The forearm of a small servo arm is held together by two of these, one on each side, between the elbow's fork and the bracket of the wrist servo; four are needed a year. Taking the middle of the fork's end face as datum, with the forearm along z and the joint axes along x, the two end faces are flat, 30 mm wide in y and 107 mm apart, each takes M3 screws at x ±16, y ±9 mm, and the outer faces of the forearm should line up with the servo bracket's at x ±25.9 mm. The elbow brings at most 1.9 N m of bending about x in normal work, and every gram here loads the shoulder.

Bending is about x, so a strip standing on edge is the light answer. I laser-cut 1.9 mm 5052, 28 mm wide, and bend a foot at each end, 107 mm over the feet.

The strip itself is hardly loaded: 0.95 N m on 247 mm³, through a hole, is 4 MPa. The feet decide the gauge. Two screws 18 mm apart turn 0.95 N m into 53 N, which acts 8 mm from the strip. On half a foot, 14 × 1.9 mm, that is about 50 MPa, a quarter of the yield stress.

Each foot is 16 mm long with two 3.4 mm holes and 3 mm corner radii. Both ends are alike, so the part fits either way up and on either side. A row of four 5 mm holes runs down the middle at 20 mm pitch, where bending stress is lowest. The aluminium stays bare.

The part in build123d (millimetres):

```python
"""Forearm side, as it sits at +x. The origin lies on the forearm's axis, midway between the end faces; the fork's end face is at z = -53.5."""

import math
from build123d import *

SHEET = 1.9
CLEAR3 = 3.4
BIG_H = 48
FOREARM = 200
STRIP_W = 28
CRADLE_L = 55
FORK_L = 38
LINK_W, LINK_FOOT, LINK_HOLE, LINK_PITCH = BIG_H + 2 * SHEET, 16, 5, 20
WEB_BOLTS = [(x, y) for x in (-16, 16) for y in (-9, 9)]


def bent_section(plane, middle, t, radius=None):
    """The section of sheet that is bent at each corner of its middle line."""
    points = [Vector(p) for p in middle]
    ways = [(b - a).normalized() for a, b in zip(points, points[1:])]
    pairs = list(zip([ways[0], *ways], [*ways, ways[-1]]))
    mitres = [Vector(-(a + b).Y, (a + b).X) * (t / 2 / (1 + a.dot(b))) for a, b in pairs]
    with BuildSketch(plane) as section:
        with BuildLine():
            Polyline(*[p + m for p, m in zip(points, mitres)], *[p - m for p, m in zip(points, mitres)][::-1], close=True)
        make_face()
        for point, mitre, (a, b) in list(zip(points, mitres, pairs))[1:-1]:
            inward = mitre * math.copysign(1, a.cross(b).Z)
            fillet(section.vertices().sort_by_distance(point + inward)[0], radius or t)
            fillet(section.vertices().sort_by_distance(point - inward)[0], (radius or t) + t)
    return section.sketch


link = FOREARM

length, x, toe = link - FORK_L - CRADLE_L, (LINK_W - SHEET) / 2, LINK_W / 2 - LINK_FOOT
z = (length - SHEET) / 2
with BuildPart() as part:
    extrude(bent_section(Plane.XZ, [(toe, -z), (x, -z), (x, z), (toe, z)], SHEET), amount=STRIP_W / 2, both=True)
    fillet(part.edges().filter_by(Axis.Z).group_by(Axis.X)[0], 3)
    with Locations(*WEB_BOLTS[2:]):
        Hole(CLEAR3 / 2)
    with BuildSketch(Plane.YZ):
        with GridLocations(0, LINK_PITCH, 1, int(length / LINK_PITCH) - 1):
            Circle(LINK_HOLE / 2)
    extrude(amount=LINK_W, mode=Mode.SUBTRACT)

result = part.part
```
